In a wafer gripper, 26 separate vacuum channels cross from a flat aluminium frame into a stack of spacers and blades. Seal all the crossings, each from its neighbours, since a leak between two would hide a lost wafer.

The ports lie in one row at 12.5 mm pitch. They are 3.5 mm across in the frame and 3 mm in the spacers. Along the row the frame has a groove 14 mm wide, 0.8 mm deep and 331.4 mm long, with 5.5 mm corners. The stack is screwed down until metal meets metal over the groove, so nothing may hold it off. The first port is 8.2 mm from one end of the groove and the last 10.7 mm from the other. Dry air at room temperature, vacuum only. The gripper is built with the groove facing up, and the seal must stay in place over its ports until the stack is on. 800 a year.

A single strip for all 26 ports is quicker to lay than 26 rings, and cannot leave one out. I cut it on a steel-rule die from 1 mm nitrile sheet. The 0.8 mm groove squeezes it by a fifth.

Rubber does not shrink in volume, it spreads. A strip as wide as the groove would have nowhere to go and would hold the metal faces apart. So it is 9 mm wide: 9 × 1 mm of rubber in 14 × 0.8 mm of groove fills 80%.

A narrow strip could wander off the ports, though. Three pairs of small ears, each between two ports, widen it to 13.6 mm and keep it centred in the groove. Its length of 328.5 mm fixes it endways, once the groove is 328.9 mm long.

Nothing stops the strip from being laid end for end. If it filled the present groove, at 331 mm long, every hole would then lie 2.5 mm off its port and leave only about a quarter of it open. So the strip ends 8 mm past the last port, as it does past the first, and the holes meet the ports either way round.

The groove must follow. I ask the frame's designer to end it 2.5 mm sooner past the last port, which makes it 328.9 mm long with 8.2 mm beyond the port at each end. In the present groove the strip could slide up to 2.7 mm off its ports.

The holes are 4 mm, a little larger than the ports, so that a small shift does not choke them. Between two holes 8.5 mm of rubber remains to part the channels.

The part in build123d (millimetres):

```python
"""Vacuum gasket, lying flat. The origin is the middle of the frame: the strip runs along y, with its row of holes at x = -46."""

import math
from typing import NamedTuple
from build123d import *

CENTRE = (0, 0)
GASKET_T = 1


def spot(way, level, at=CENTRE):
    u, v = at
    return Vector({"X": (level, u, v), "Y": (u, level, v), "Z": (u, v, level)}[way[-1]])


def plane(way, level):
    """The sketch plane at that level."""
    flat = {"X": Plane.YZ, "Y": Plane.XZ, "Z": Plane.XY}[way[-1]]
    return Plane(spot(way, level), flat.x_dir, flat.z_dir)


def polar(radius, angle, at=CENTRE):
    return at[0] + radius * math.cos(math.radians(angle)), at[1] + radius * math.sin(math.radians(angle))


def disc(d, at=CENTRE):
    return [(*at, d / 2)]


def cornered(*corners):
    """The outline of a polygon whose corners (u, v, radius) are rounded."""
    circles = []
    for k, (u, v, r) in enumerate(corners):
        a, b = ((Vector(*p[:2]) - Vector(u, v)).normalized() for p in (corners[k - 1], corners[(k + 1) % len(corners)]))
        centre = Vector(u, v) + (a + b) * (r / abs(b.cross(a).Z))
        circles.append((centre.X, centre.Y, math.copysign(r, b.cross(a).Z)))
    return circles


def outline(circles, way="Z", level=0):
    """The face inside an outline."""
    if len(circles) == 1:
        u, v, r = circles[0]
        return plane(way, level) * Face(Wire.make_circle(r, Plane((u, v, 0))))
    normals = []
    for (u0, v0, r0), (u1, v1, r1) in zip(circles, circles[1:] + circles[:1]):
        normals.append(math.degrees(math.atan2(v1 - v0, u1 - u0) - math.acos((r0 - r1) / math.hypot(u1 - u0, v1 - v0))))
    edges = []
    for k, (u, v, r) in enumerate(circles):
        arrive, leave, after = normals[k - 1], normals[k], circles[(k + 1) % len(circles)]
        sweep = (leave - arrive) % 360 - (360 if r < 0 else 0)
        if r:
            edges.append(Edge.make_three_point_arc(*(polar(r, arrive + sweep * f, (u, v)) for f in (0, 0.5, 1))))
        edges.append(Edge.make_line(polar(r, leave, (u, v)), polar(after[2], leave, after)))
    return plane(way, level) * Face(Wire(edges))


def machine(*features, place=Location()):
    """Cuts features from the part being built, which stands at that place among them."""
    for feature in features:
        add([place.inverse() * solid for solid in feature.solids()], mode=Mode.SUBTRACT)


BLADES = 26
BLADE_PITCH = 12.5
BLADE_T = 2.5
COMB_HALF, SPACER_T = BLADES * BLADE_PITCH / 2, BLADE_PITCH - BLADE_T
SLOTS = [k * BLADE_PITCH - COMB_HALF for k in range(BLADES)]
VACUUM_Y = -46
VACUUM_PORTS = [(VACUUM_Y, z + SPACER_T / 2) for z in SLOTS]


class Blank(NamedTuple):
    """A flat piece: its thickness, its outline, the outlines cut out of it, and the holes drilled after."""

    t: float
    edge: list
    cutouts: list
    holes: list = []


STRIP_W, GROOVE_W, STRIP_EARS = 9, 14, [z + BLADE_PITCH / 2 for _, z in VACUUM_PORTS[::12]]
STRIP_ENDS = VACUUM_PORTS[0][1] - 8, VACUUM_PORTS[-1][1] + 8  # equally far past the row, so that the holes meet the ports either way round
STRIP_SIDE = [
    (STRIP_W / 2, STRIP_ENDS[0], 4),
    *(corner for z in STRIP_EARS for corner in ((STRIP_W / 2, z - 2.5, 1), (GROOVE_W / 2 - 0.2, z - 1, 1), (GROOVE_W / 2 - 0.2, z + 1, 1), (STRIP_W / 2, z + 2.5, 1))),
    (STRIP_W / 2, STRIP_ENDS[1], 4),
]
VACUUM_GASKET = Blank(GASKET_T, cornered(*((VACUUM_Y + side * y, z, r) for side in (1, -1) for y, z, r in STRIP_SIDE[::side])), [disc(4, at) for at in VACUUM_PORTS])
blank = VACUUM_GASKET

with BuildPart() as part:
    with BuildSketch():
        add(outline(blank.edge))
        for cutout in blank.cutouts:
            add(outline(cutout), mode=Mode.SUBTRACT)
    extrude(amount=blank.t)
    machine(*blank.holes)

result = part.part
```
